A pool cleaner runs on two toothed rubber tracks, each round two wheels of this one type. Sizes are in mm from the axle's axis and from the track's inner edge (z = 0, outward positive).

- Track: inner face at radius 65.5; 38 teeth per turn, 3 high, 4.7 wide at the root and 3.2 at the tip, from z 0 to 28. It must not walk off outward.
- Gear: a 17-tooth pinion, module 1.5, 20 degrees, 38.25 off the axis, from z 1 to 12, turns the wheel or is turned by it. Its hub and screw reach z 18, within radius 49.
- Torque: 3.4 N m, 6.8 N m at peak.
- Bearing: a pressed-in bush, 17 across and 17 long, its flange seated at z 30.
- Frame: round the axle a shoulder, 21.2 across, reaches z 12.7 and stops the hub and the bush. Ribs round it slope from z 10 down to z -1.5 at radius 32.
- Cap: 76 across, with four snap legs, 12 wide, at radius 27 to 28.8; their barbs reach 29.6 and grip a 2.5 wall under z 30. It must be possible to prise it off.
- Chlorinated water and grit; 160,000 a year.

Track, gear, bush and cap all meet in this piece, so I make it one injection moulding in PP-GF30, stiff enough to hold the gear's mesh when wet.

The 68-tooth ring gear is moulded in. At 6.8 N m its teeth carry 6.8 / 0.051 = 133 N over 11 mm of width. A ring-shaped gap separates the gear from the grooved rim, so that neither becomes a thick lump that sinks or warps. A 2.5 mm web joins them.

The 38 grooves are 3.3 mm deep, with 0.3 mm beside each tooth's tip. They stop at z 28.5, and the plain lip beyond keeps the track from walking outward.

The outer face is dished, with 20 thin ribs that tie the rim to the middle. Behind it the wheel is hollow, which leaves room for the pinion's hub. Four slots take the cap's legs, and a small notch under its edge takes a screwdriver.

CAD program (build123d, mm):

```python
"""Wheel."""

import math
from build123d import *

TRACK_X = 150
WHEEL_R = 65.5
WHEEL_GROOVES = 38
TRACK_TOOTH = 3
WHEEL_RIBS, WHEEL_WIDE, GROOVE_END = 20, 34, 28.5
MODULE, BACKLASH, GEAR_WIDE = 1.5, 0.3, 11
RING_TEETH = 68
BUSH_D = 17
BUSH_LONG = 17
LAND = 5.5
HUB_X = 163  # inner end of the wheel's hub
CAP_R = 38
CAP_HOOK_R = 27
CAP_SEAT = 30
WEB_Z = GEAR_WIDE + 2.3
HUB_Z = HUB_X - TRACK_X
WHEEL_DISH = [(59.6, WEB_Z + 2.5, 1), (59.8, GROOVE_END - 2), (63, GROOVE_END + 2), (63.1, WHEEL_WIDE), (63.1, 45), (0, 45), (0, CAP_SEAT), (36.2, CAP_SEAT, 1), (36.5, 37.5), (39.5, 37.5, 1), (51.6, 29, 3), (52, WEB_Z + 2.5, 1)]
WHEEL_HOLLOW = [(0, -1), (49.5, -1), (49.1, 27.5, 1.5), (39, 35, 0.7), (38.7, CAP_SEAT - 2.5, 2), (0, CAP_SEAT - 2.5)]
CLIP_WIDE, CLIP_THICK, BARB = 12, 2.6, 0.7
PRY_NOTCH = (7, 1.2)
DRAFT = 0.6


def tan(angle):
    return math.tan(math.radians(angle))


def polar(r, angle):
    return r * math.cos(math.radians(angle)), r * math.sin(math.radians(angle))


def point(axis, u, v, w):
    """(u, v) across the axis and w along it: (y, z) across x, (x, z) across y, (x, y) across z."""
    return Vector({"x": (w, u, v), "y": (u, w, v), "z": (u, v, w)}[axis])


def rect(u0, u1, v0, v1, r=0):
    return [(u0, v0, r), (u1, v0, r), (u1, v1, r), (u0, v1, r)]


def outline(corners, axis="z", at=0.0, grow=0.0):
    """A closed wire through corners (u, v) or (u, v, radius), moved outward by grow."""
    spots = [Vector(c[0], c[1]) for c in corners]
    way = math.copysign(1, sum(a.X * b.Y - a.Y * b.X for a, b in zip(spots, spots[1:] + spots[:1])))
    ends = []
    for k, here in enumerate(spots):
        a, b = (here - spots[k - 1]).normalized(), (spots[(k + 1) % len(spots)] - here).normalized()
        here += Vector(a.Y + b.Y, -a.X - b.X) * (way * grow / (1 + a.dot(b)))
        r = corners[k][2] if len(corners[k]) > 2 else 0
        r = r and max(r + grow * way * math.copysign(1, a.cross(b).Z), 0.3)
        half = math.acos(min(a.dot(b), 1)) / 2
        turn = [here - a * r * math.tan(half), here + (b - a).normalized() * r * (1 / math.cos(half) - 1), here + b * r * math.tan(half)] if r else [here]
        ends.append([point(axis, p.X, p.Y, at) for p in turn])
    edges = []
    for turn, following in zip(ends, ends[1:] + ends[:1]):
        edges += [Edge.make_three_point_arc(*turn)] if len(turn) == 3 else []
        edges.append(Edge.make_line(turn[-1], following[0]))
    return Wire(edges)


def prism(corners, axis, start, end, draft=0.0, grow=0.0):
    """The outline extruded from start to end, narrowing by the draft angle."""
    first = outline(corners, axis, start, grow)
    if not draft:
        return Solid.extrude(Face(first), point(axis, 0, 0, end - start))
    return Solid.make_loft([first, outline(corners, axis, end, grow - abs(end - start) * tan(draft))], ruled=True)


def post(axis, u, v, d, start, end, draft=0.0):
    """A round boss or hole of diameter d at its start, narrowing by the draft angle."""
    base, high = Plane(point(axis, u, v, start), z_dir=point(axis, 0, 0, end - start)), abs(end - start)
    return Solid.make_cone(d / 2, d / 2 - high * tan(draft), high, base) if draft else Solid.make_cylinder(d / 2, high, base)


def turned(profile):
    """A profile of (r, z) corners revolved about z."""
    return Solid.revolve(Face(outline(profile, "y")), 360, Axis.Z)


def chain(*runs):
    """A closed wire of lines (one point) and arcs (a middle and an end point), after the starting point."""
    edges, here = [], runs[0][0]
    for run in (*runs[1:], runs[0]):
        edges.append(Edge.make_three_point_arc(here, *run) if len(run) == 2 else Edge.make_line(here, run[0]))
        here = run[-1]
    return Wire(edges)


def gear_outline(teeth, z, thin=0.0, ring=False):
    """Involute teeth of 20 degrees, one on +x, each flank thinned by so much; of a ring gear, the room in it."""
    pitch = MODULE * teeth / 2
    base = pitch * math.cos(math.radians(20))
    root, tip = (pitch - 0.8 * MODULE - thin, pitch + 1.25 * MODULE - thin) if ring else (pitch - 1.25 * MODULE - thin, pitch + MODULE - thin)
    involute = lambda r: math.degrees(math.tan(a := math.acos(min(base / r, 1))) - a)
    half = lambda r: 90 / teeth + involute(pitch) - involute(r) - math.degrees((thin + (-1 if ring else 1) * BACKLASH / 4) / r)
    radii = [max(root, base), (max(root, base) + tip) / 2, tip]
    runs = []
    for k in range(teeth):
        up, down = ([Vector(*polar(r, k * 360 / teeth + way * half(r)), z) for r in radii] for way in (-1, 1))
        feet = [Vector(*polar(root, k * 360 / teeth + way * half(radii[0])), z) for way in (-1, 1)]
        runs += [feet[:1]] * (root < base) + [up[:1], up[1:], down[2:], down[1::-1]] + [feet[1:]] * (root < base)
    return chain(*runs)


def gear(teeth, start, end, ring=False):
    return Solid.make_loft([gear_outline(teeth, start, 0, ring), gear_outline(teeth, end, (end - start) * tan(DRAFT), ring)], ruled=True)


def round_z(solid, count, first=0.0):
    return [solid.rotate(Axis.Z, first + k * 360 / count) for k in range(count)]


def clip_slot(at):
    return rect(at - BARB - 0.4, at + CLIP_THICK - BARB, -CLIP_WIDE / 2 - 0.4, CLIP_WIDE / 2 + 0.4)


def wheel_grooves(z):
    grow, runs, pitch = (GROOVE_END - z) * tan(DRAFT), [], 360 / WHEEL_GROOVES
    for k in range(WHEEL_GROOVES):
        at = lambda r, off: Vector(*polar(r - grow, 90 + k * pitch + math.degrees((off + math.copysign(grow, off)) / r)), z)
        floor = WHEEL_R - TRACK_TOOTH - 0.3
        runs += [[Vector(*polar(WHEEL_R - grow, 90 + (k - 0.5) * pitch), z), at(WHEEL_R, -2.7)], [at(floor, -1.9)], [at(floor, 1.9)], [at(WHEEL_R, 2.7)]]
    return Wire([Edge.make_three_point_arc(a[-1], *b) if len(b) == 2 else Edge.make_line(a[-1], b[0]) for a, b in zip(runs[-1:] + runs, runs)])


def hubcap_slots():
    return round_z(prism(clip_slot(CAP_HOOK_R), "z", CAP_SEAT - 4, CAP_SEAT + 1), 4)


def bush_seat(past=1):
    """Its mouth lies on z = 0, and it runs so far past the bush."""
    r = BUSH_D / 2 - 0.05
    return turned([(0, 1), (r + 0.4, 1), (r + 0.4, 0), (r, -0.4), (r, -LAND), (r - (BUSH_LONG + past - LAND) * tan(1), -BUSH_LONG - past), (0, -BUSH_LONG - past)])


with BuildPart() as wheel:
    add(Solid.make_loft([wheel_grooves(0.5), wheel_grooves(GROOVE_END)], ruled=True))
    add(turned([(0, GROOVE_END), (WHEEL_R, GROOVE_END), (WHEEL_R - 0.07, WHEEL_WIDE - 0.5), (WHEEL_R - 0.6, WHEEL_WIDE), (60, WHEEL_WIDE), (45, 40), (0, 40)]))
    add(turned(WHEEL_DISH), mode=Mode.SUBTRACT)
    spoke = prism([(41, 35.5), (47, 35.5), (64, WHEEL_WIDE - 1), (64, GROOVE_END + 1), (61, GROOVE_END - 2), (61, WEB_Z + 1), (50.5, WEB_Z + 1), (50.5, 28.5)], "y", -2, 2) & prism(rect(30, 70, -1.05, 1.05), "z", WEB_Z, 37, draft=DRAFT)
    add(round_z(spoke.solid(), WHEEL_RIBS))
    add([turned(WHEEL_HOLLOW), turned([(55.3, 0), (59.5, 0), (59.3, WEB_Z), (55.5, WEB_Z)]), gear(RING_TEETH, 0, WEB_Z, ring=True)], mode=Mode.SUBTRACT)
    add(post("z", 0, 0, BUSH_D + 5, HUB_Z, CAP_SEAT - 1, draft=-1))
    notch = prism(rect(CAP_R - 4, CAP_R + 2.3, -PRY_NOTCH[0] / 2, PRY_NOTCH[0] / 2), "z", 39, 37.5 - PRY_NOTCH[1], draft=3)
    add([Pos(0, 0, CAP_SEAT) * bush_seat(), *hubcap_slots(), notch.rotate(Axis.Z, 180 + 180 / WHEEL_RIBS)], mode=Mode.SUBTRACT)

result = wheel.part
```
